- Marks the zero position of a robot joint. A gauge on the neighbouring arm pushes out a pointed probe, which finds a notch in this pin's end.
- The same part should serve two joints:
  - iron arm: notch 43 mm above the pad, hole up to 42 mm deep
  - aluminium arm: notch 65 mm above the pad, hole at least 20 mm deep for grip
- Both holes are reamed to 10 mm.
- The probe is drawn back 2 mm clear while the robot works. 
- Only the gauge's light spring touches the pin. It must never shift once set.
- Iron dust and coolant mist.
- Two per robot, 4,000 a year.

One length can suit both joints if the holes take up the difference. At 85 mm, the pin sits 42 mm deep in the iron arm and 20 mm deep in the aluminium one, and the notch comes to the right height in each.

The load is slight, so plain C45 is enough. It is turned and blackened against rust.

The diameter is 10.03 mm. Pressed into the 10 mm holes, the pin stays put without a screw or adhesive that could let it move after zeroing. Both ends have a small lead-in for pressing.

The notch is a 60° cone, 3.5 mm deep and 4 mm across at its mouth. That is the cone of a lathe centre hole, so the hole that supports the bar during turning becomes the notch. It costs no extra operation and lies on the pin's axis. A common centre drill would leave a pilot bore in the bottom, where the probe's point could catch. The cone is therefore cut with a pointed 60° spotting drill, and the centre that runs in it has a blunted tip.

The part in CadQuery (millimetres):

```python
"""Notch pin. z runs from the end that is pressed in to the end with the notch; the pad lies at z = 42 in the iron arm and at z = 20 in the aluminium one."""

import math
import cadquery as cq

LEAD = 0.5
NOTCH_PIN = (10.03, 85)  # (diameter, where it ends)
NOTCH_DEPTH = 3.5
NOTCH_ANGLE = 60

diameter, end = NOTCH_PIN
notch_radius = NOTCH_DEPTH * math.tan(math.radians(NOTCH_ANGLE / 2))

notch = (
    cq.Workplane("XZ", origin=(0, 0, end))
    .polyline([(0, -NOTCH_DEPTH), (notch_radius, 0), (0, 0)])
    .close()
    .revolve(360, (0, 0, 0), (0, 1, 0))
)

pin = (
    cq.Workplane("XY")
    .circle(diameter / 2)
    .extrude(end)
    .faces("<Z or >Z")
    .edges()
    .chamfer(LEAD)
    .cut(notch)
)

result = pin
```
